Rolling along a fixed rack, this part moves a carriage 166.67 mm a turn at 300 rpm, with up to 64.5 N·m or 2,430 N of thrust. The rack is 24 mm high, module 2, with 6.667 mm pitch, 20° pressure angle and a right-hand helix of 19.53°, and its pitch line lies 26.5 mm from the axis. Taking the lower face of the bearing above as datum, the rack's top is 7 mm down, a 22.03 mm spindle with a 6 mm key reaches 23 mm down, and a 29 mm end washer, 6 mm thick, pulls everything up against the bearing's inner ring, 30 mm in the bore and 41 mm outside; the base's nearest face is 31 mm down; grease comes every 100 km, and 300 are needed a year.

The feed and the rack's pitch settle the teeth: 166.67 / 6.667 = 25, with a left-hand helix to match. They are 25 mm wide and overlap the rack by 23 mm. Each is 0.08 mm thinner than its half pitch, which leaves the backlash.

31CrMoV9 is hobbed soft and then nitrided, which distorts little; only the bore and boss face are ground afterwards. The 22 mm bore sits 0.03 mm tight on the spindle and carries the torque by friction, with the keyway as backup. Over that keyway 10 mm of metal remain below the tooth roots.

A boss 38 mm across and 5 mm high bears on the bearing's inner ring only. Below, a recess 30 mm wide and 6 mm deep takes the washer flush, so nothing hangs under the teeth.

The part in FreeCAD (millimetres):

```python
"""Pinion. Stands on its toothed end; its boss clamps the bearing's inner ring."""

import math
import FreeCAD as App
import Part
from FreeCAD import Vector

EDGE = 0.5  # broken edges and lead-ins
MODULE, PRESSURE, TEETH, BACKLASH = 2, 20, 25, 0.08
TOOTH_PITCH, DEDENDUM = 20 / 3, 1.25 * MODULE
ROOT_FILLET_R, ROOT_FILLET_W = 0.45 * MODULE, 0.35 * MODULE
HELIX = math.degrees(math.acos(math.pi * MODULE / TOOTH_PITCH))
FEED = TEETH * TOOTH_PITCH
PITCH_R = FEED / (2 * math.pi)
TWIST = -math.degrees(math.tan(math.radians(HELIX)) / PITCH_R)  # degrees a millimetre of height
KEY_W = 6
KEYWAY_DEPTH = 2.8
PINION_FACE = 25
PINION_L = 30
PINION_BORE = 22
HUB_SHOULDER_D, HUB_R, TOOTH_CHAMFER = 38, 0.8, 1
KEYWAY_TO = PINION_BORE / 2 + KEYWAY_DEPTH
KEYWAY_R = 0.5
WASHER_T = 6
WASHER_RECESS_D = 30


def turned(points, arc_mid=None):
    """Solid turned about z from (radius, height) points, closed by a line or by an arc through arc_mid."""
    points = [Vector(r, 0, z) for r, z in points]
    if arc_mid:
        closing = Part.Arc(points[-1], Vector(arc_mid[0], 0, arc_mid[1]), points[0])
    else:
        closing = Part.LineSegment(points[-1], points[0])
    profile = Part.Wire([Part.makePolygon(points), closing.toShape()])
    return Part.Face(profile).revolve(Vector(0, 0, 0), Vector(0, 0, 1), 360)


def root_fillet(start, end):
    """Arc from start to end, bulging to the left."""
    chord = end - start
    sagitta = ROOT_FILLET_R - math.sqrt(ROOT_FILLET_R ** 2 - (chord.Length / 2) ** 2)
    left = Vector(-chord.y, chord.x, 0) / chord.Length
    return Part.Arc(start, (start + end) * 0.5 + left * sagitta, end)


def pinion_section():
    """Involute teeth across the axis, the first on +x."""
    pressure = math.atan(math.tan(math.radians(PRESSURE)) / math.cos(math.radians(HELIX)))
    base_r, root_r, tip_r = PITCH_R * math.cos(pressure), PITCH_R - DEDENDUM, PITCH_R + MODULE
    form_r, step = root_r + ROOT_FILLET_R, 2 * math.pi / TEETH

    def half(r):
        roll = math.acos(base_r / r)
        return (TOOTH_PITCH / 2 - BACKLASH) / (2 * PITCH_R) + math.tan(pressure) - pressure - math.tan(roll) + roll

    def polar(r, angle):
        return Vector(r * math.cos(angle), r * math.sin(angle), 0)

    def spline(points):
        curve = Part.BSplineCurve()
        curve.interpolate(points)
        return curve

    radii = [form_r + (tip_r - form_r) * i / 6 for i in range(7)]
    foot = half(form_r) + ROOT_FILLET_W / root_r
    curves = []
    for mid in (i * step for i in range(TEETH)):
        curves += [
            root_fillet(polar(root_r, mid - foot), polar(form_r, mid - half(form_r))),
            spline([polar(r, mid - half(r)) for r in radii]),
            Part.Arc(polar(tip_r, mid - half(tip_r)), polar(tip_r, mid), polar(tip_r, mid + half(tip_r))),
            spline([polar(r, mid + half(r)) for r in reversed(radii)]),
            root_fillet(polar(form_r, mid + half(form_r)), polar(root_r, mid + foot)),
            Part.Arc(polar(root_r, mid + foot), polar(root_r, mid + step / 2), polar(root_r, mid + step - foot)),
        ]
    return Part.Wire([curve.toShape() for curve in curves])


# The section follows the axis and turns with a left-handed helix
sweep = Part.BRepOffsetAPI.MakePipeShell(Part.Wire([Part.makeLine(Vector(0, 0, 0), Vector(0, 0, PINION_FACE))]))
sweep.setAuxiliarySpine(Part.makeHelix(-360 / TWIST, PINION_FACE, 1, 0, True), True, 0)
sweep.add(pinion_section())
sweep.build()
sweep.makeSolid()
teeth = sweep.shape()

boss_r, bore_r, recess_r = HUB_SHOULDER_D / 2, PINION_BORE / 2, WASHER_RECESS_D / 2

# Chamfers on the ends of the teeth
tip_r, c = PITCH_R + MODULE, TOOTH_CHAMFER
pinion = teeth.cut(turned([(tip_r - 2 * c, -c), (tip_r + c, -c), (tip_r + c, 2 * c)]))
pinion = pinion.cut(turned([
    (tip_r - 2 * c, PINION_FACE + c), (tip_r + c, PINION_FACE + c), (tip_r + c, PINION_FACE - 2 * c)]))

fillet_mid = HUB_R * (1 - math.sqrt(0.5))  # from a corner to the middle of its fillet, along each side
boss = turned(
    [(boss_r, PINION_FACE + HUB_R), (boss_r, PINION_L - EDGE), (boss_r - EDGE, PINION_L), (0, PINION_L),
     (0, PINION_FACE), (boss_r + HUB_R, PINION_FACE)],
    (boss_r + fillet_mid, PINION_FACE + fillet_mid))
pinion = pinion.fuse(boss)

# Keyed hub 22 (DIN 6885), recessed below for the end washer
bore = turned(
    [(recess_r - HUB_R, WASHER_T), (bore_r, WASHER_T), (bore_r, PINION_L - EDGE), (bore_r + EDGE, PINION_L),
     (0, PINION_L), (0, 0), (recess_r + EDGE, 0), (recess_r, EDGE), (recess_r, WASHER_T - HUB_R)],
    (recess_r - fillet_mid, WASHER_T - fillet_mid))
pinion = pinion.cut(bore)
keyway = Part.makeBox(KEYWAY_TO, KEY_W, PINION_L, Vector(0, -KEY_W / 2, 0))
keyway = keyway.makeFillet(KEYWAY_R, [
    e for e in keyway.Edges
    if e.CenterOfMass.x > KEYWAY_TO - 0.01 and abs(e.CenterOfMass.z - PINION_L / 2) < 0.01])
pinion = pinion.cut(keyway)

result = pinion
Part.show(result)
```
